Two corners of our equipment case stand over wheel housings and need a post there, 300 a year. The post runs from the housing's roof, 175.2 mm above ground, to a corner plate at 297 mm. An M4 screw enters each end, 6 mm from both inner faces of the post.

Take the post's inner corner as the datum. The case's two outer faces lie 30 mm from it, and the case's corner is cut off by 25 mm. On each side a plastic wall panel, 4 mm thick, arrives with its outer face 28 mm from the datum. Its edge reaches 3.9 mm into the post, slides in from above, and may grow another 0.8 mm in the sun. If one corner takes a whole lift, the post is pulled with 320 N. It stands in the rain.

The section is the same from end to end and all the detail lies in it, so this is an extrusion in 6063-T6, sawn to 121.8 mm. No machining is needed but the threads.

Two grooves take the panels. Each is 4.4 mm wide for a 4 mm panel, so it slides with 0.2 mm on either side, and 4.7 mm deep, which leaves the 0.8 mm for growth. The outside follows the case: 30 mm each way, with the corner cut by 25 mm.

The middle is hollow, with walls of about 2 mm along the grooves and the slanted face. The inner corner stays solid round the screw's axis, and each end is tapped M4 there, 14 mm deep. A pull of 320 N on an M4 screw is 320 / 8.8 = 36 MPa, so one screw an end is enough.

The model, in FreeCAD:

```python
"""Short post."""

import FreeCAD as App
import Part
from FreeCAD import Vector

CASE_X = 270
CORNER = 25
PANEL_T, PANEL_IN, PLAY = 4, 2, 0.2
POST_X = CASE_X - 30
GROOVE = 4.5
POST_TOP = 297
POST_PORT = 6
POST_WALL = 2
WELL_TOP = 172
WELL_WALL = 3.2
TAP_DEEP = 14
Z = Vector(0, 0, 1)


def prism(points, z, height):
    corners = [Vector(x, y, z) for x, y in points]
    return Part.Face(Part.makePolygon(corners + corners[:1])).extrude(Z * height)


POST_W, LIP = CASE_X - POST_X, PANEL_IN - PLAY
POST_PLAN = [(0, 0), (POST_W, 0), (POST_W, POST_W - CORNER), (POST_W - CORNER, POST_W), (0, POST_W)]


def both_sides(half):
    """An outline that is symmetric about the corner's diagonal."""
    return [*half, *[(v, u) for u, v in half[::-1] if u != v]]


GROOVE_U = (POST_W - PANEL_IN - PANEL_T - PLAY, POST_W - LIP)
POST_SECTION = both_sides([(0, 0), (GROOVE_U[0], 0), (GROOVE_U[0], GROOVE + PLAY), (GROOVE_U[1], GROOVE + PLAY), (GROOVE_U[1], 0), *POST_PLAN[1:3]])
POST_HOLLOW = both_sides([(11, 8), (11, POST_WALL), (GROOVE_U[0] - POST_WALL, POST_WALL), (GROOVE_U[0] - POST_WALL, 10.4)])
ARCH_TOP = WELL_TOP + WELL_WALL


def corner_post(bottom):
    """An extrusion with a groove for each panel; its inner corner is the origin."""
    post = prism(POST_SECTION, bottom, POST_TOP - bottom)
    post = post.cut(prism(POST_HOLLOW, bottom, POST_TOP - bottom))
    for z, way in ((bottom, Z), (POST_TOP, -Z)):
        post = post.cut(Part.makeCylinder(4 / 2, TAP_DEEP, Vector(POST_PORT, POST_PORT, z), way))
    return post


result = corner_post(ARCH_TOP)
Part.show(result)
```
